Each pitch joint of a desktop robot arm is driven on one side of a servo, and this part is the free-turning support on the other. All heights are from the case's back face. It sits in a round recess 21.2 mm across and 1.9 mm deep and turns on a plastic journal 11.3 mm in diameter, which runs from a shoulder at −1.1 mm to +0.9 mm, where its end has a 0.3 mm chamfer. A retaining cap with a head 12.5 mm across and 0.8 mm thick sits on the journal's end. A bracket leg lies against the part at +2.0 mm, held by five M2 screws at 45° steps on a 16 mm circle, which enter 1.5 mm. For fitting the bracket, the part must be able to slide 0.3 mm toward the case. It carries up to about 40 N for seconds, turns slowly and dry indoors, and 6,000 are needed a year.

The load is small: 40 / (11.3 × 1.1) = 3.2 MPa on the journal, as the chamfers on bore and journal leave 1.1 mm of the bore's 1.5 mm in contact. What matters is threads that hold M2 screws and faces that run true, so the disc is turned from 6061-T6 bar, then drilled and tapped.

It is 20.5 mm across, which clears the recess by 0.35 mm all round, and 2.8 mm thick. With its face at +2.0 mm its back lies at −0.8 mm, and that leaves the 0.3 mm of slide above the shoulder. The 11.5 mm bore runs with 0.2 mm of play.

A recess 12.8 mm wide and 1.3 mm deep takes the cap's head below the face, so the bracket leg lies flat. Its floor stays 0.2 mm clear of the head when the screws have drawn the disc out. Eight tapped holes instead of five let the disc be picked up at any 45° step. They go right through, so a screw can't bottom.

CAD program (FreeCAD, mm):

```python
"""Idler. z points away from the case, and the case's back face is at z = 17."""

import math
import FreeCAD as App
import Part
from FreeCAD import Vector

M2 = 2
LEAD_IN = 0.3
HORN_D = 20.5
HORN_T = 2.8
HORN_FACE = 19
HORN_CIRCLE = 16
HORN_HOLES = [(HORN_CIRCLE / 2 * math.cos(a * math.pi / 4), HORN_CIRCLE / 2 * math.sin(a * math.pi / 4)) for a in range(8)]
IDLER_BORE = 11.5
IDLER_BACK, IDLER_RECESS_D, IDLER_RECESS = HORN_FACE - HORN_T, 12.8, 1.3

back = Vector(0, 0, IDLER_BACK)
idler = Part.makeCylinder(HORN_D / 2, HORN_T, back)
idler = idler.cut(Part.makeCylinder(IDLER_BORE / 2, HORN_T, back))

# Both rims at the back, and the outer one at the face
rims = [e for e in idler.Edges if isinstance(e.Curve, Part.Circle)]
idler = idler.makeChamfer(LEAD_IN, [
    e for e in rims
    if abs(e.CenterOfMass.z - IDLER_BACK) < 1e-4 or abs(e.Curve.Radius - HORN_D / 2) < 1e-4
])

recess = Part.makeCylinder(IDLER_RECESS_D / 2, IDLER_RECESS, Vector(0, 0, HORN_FACE - IDLER_RECESS))
idler = idler.cut(recess)
for x, y in HORN_HOLES:
    idler = idler.cut(Part.makeCylinder(M2 / 2, HORN_T, Vector(x, y, IDLER_BACK)))

result = idler
Part.show(result)
```
